- Seals a screwed fire-hose coupling to the inlet of a water cannon.
- The inlet is a pipe end with a 64 mm bore and a G2 1/2 outside thread, 75.2 mm across.
- The coupling's socket is 75.2 mm across behind its thread, whose crests leave 72.2 mm, and has a flat shoulder that reaches in to 60 mm.
- Tightened, the pipe's end face is to stand 2.5 mm short of the shoulder. No metal stops it there; the thread's pitch is 2.309 mm.
- Water at 8 bar in use and 16 bar on test, often dirty; 40 L/s flows through.
- The coupling is seldom removed, but the seal should be easy to replace.
- 60 a year.

Between two flat faces, a flat ring is enough. EPDM suits water and weather, and a ring this simple is cut from sheet without a mould.

The sheet is 3 mm thick. In the 2.5 mm gap it is squeezed by 0.5 mm, a sixth of its thickness, which presses it on both faces without crushing it. Only the rubber resists the coupling, so the fitter sets the gap: 0.5 mm is 0.22 of a turn past first touch, about 80 degrees. Much more would crush the ring.

The outside is 75 mm, 0.1 mm clear of the socket all round. The socket therefore backs the rubber when 16 bar pushes it outward. The ring is bent to pass the thread's crests, and springs out behind them. The bore is 64 mm when free, equal to the pipe's. Squeezed, the rubber bulges inward to a bore of about 62 mm, which is still behind the shoulder's 60 mm edge, so no lip hangs in the stream. The ring is 5.5 mm wide, nearly the full end face of the pipe.

CAD program (FreeCAD, mm):

```python
"""Gasket."""

import FreeCAD as App
import Part
from FreeCAD import Vector

GASKET_T = 3
BODY_BORE = 64

d = 75

gasket = Part.makeCylinder(d / 2, GASKET_T).cut(Part.makeCylinder(BODY_BORE / 2, GASKET_T))

result = gasket
Part.show(result)
```
